- Closes one end of a worm gear's bearing block and holds the bearing in. Two such drives turn a robot's camera head; 400 pieces a year.
- Datum: worm axis; x points to the block's foot.
- The block's end face runs from x = -14 to 37.5 and y = -14 to 14. Its bore is 22 mm, with a bearing and a 16 x 22 mm shim flush with the face. The worm's 8 mm shaft ends there.
- Threads in the block: M4 at (20, ±8), M3 at (-10, ±10).
- The worm wheel takes 17 N m at a pitch radius of 31.25 mm; the worm's thrust may come this way.
- The finished drive passes through an opening whose edge lies at y = -16. Leave at least 1 mm there.
- Inside a closed housing.

Thrust on the worm is 17 / 0.03125 = 544 N. The two M3 screws, nearer the axis, take 181 N each and the M4 screws 91 N, so a flat 3 mm plate of 6061 will do, laser-cut and anodised.

Its 18 mm hole clears the shaft and leaves a 2 mm lip over the shim, which presses on the bearing's outer ring. The M4 holes are plain. At the end away from the foot the M3 screws are countersunk and lie flush.

The plate measures 43.5 x 30 mm with 3 mm corners. It overhangs the block by 1.5 mm on one flank but only 0.5 mm on the other, at y = -14.5. That leaves 1.5 mm to the opening's edge when the drive goes in; the same overhang on both flanks would leave 0.5 mm.

The model, in build123d:

```python
"""Worm retainer."""

from build123d import *

Z = Vector(0, 0, 1)
ON = (Align.CENTER, Align.CENTER, Align.MIN)
CUT = Mode.SUBTRACT
CLEAR = {3: 3.4, 4: 4.5, 5: 5.5, 6: 6.6, 8: 9}
SINK = {3: 6.8, 4: 9, 5: 11.2, 8: 18}
BLOCK_W = 28
BLOCK_END_SCREWS = [(20, -8), (20, 8)]
BLOCK_TIP_SCREWS = [(-10, -10), (-10, 10)]
RETAINER_T = 3
END_PLATE_HALF, END_PLATE_FLANK = BLOCK_W / 2 + 1.5, BLOCK_W / 2 + 0.5  # the plate overhangs the block less on the flank toward the opening's edge


def at_z(points, z):
    return [(x, y, z) for x, y in points]


def outline(points, radius=0):
    """A polygon whose corners are rounded by their third number, or by radius."""
    with BuildSketch() as sketch:
        Polygon(*[p[:2] for p in points], align=None)
        for p in points:
            if r := (p[2] if len(p) > 2 else radius):
                fillet(sketch.vertices().sort_by_distance((p[0], p[1], 0))[0], r)
    return sketch.sketch


def holes(points, way, d, depth):
    """Holes that start at these points and go this way."""
    with Locations(*[Plane(p, z_dir=way) for p in points]):
        Cylinder(d / 2, depth, align=ON, mode=CUT)


def countersunk(points, way, d, depth):
    holes(points, way, CLEAR[d], depth)
    with Locations(*[Plane(p, z_dir=way) for p in points]):
        Cone(SINK[d] / 2, d / 2, (SINK[d] - d) / 2, align=ON, mode=CUT)


with BuildPart() as plate:
    h, flank = END_PLATE_HALF, -END_PLATE_FLANK
    extrude(outline([(28, flank), (28, h), (-h, h), (-h, flank)], 3), RETAINER_T)
    holes([(0, 0, 0)], Z, 18, RETAINER_T)
    holes(at_z(BLOCK_END_SCREWS, 0), Z, CLEAR[4], RETAINER_T)
    countersunk(at_z(BLOCK_TIP_SCREWS, RETAINER_T), -Z, 3, RETAINER_T)

result = plate.part
```
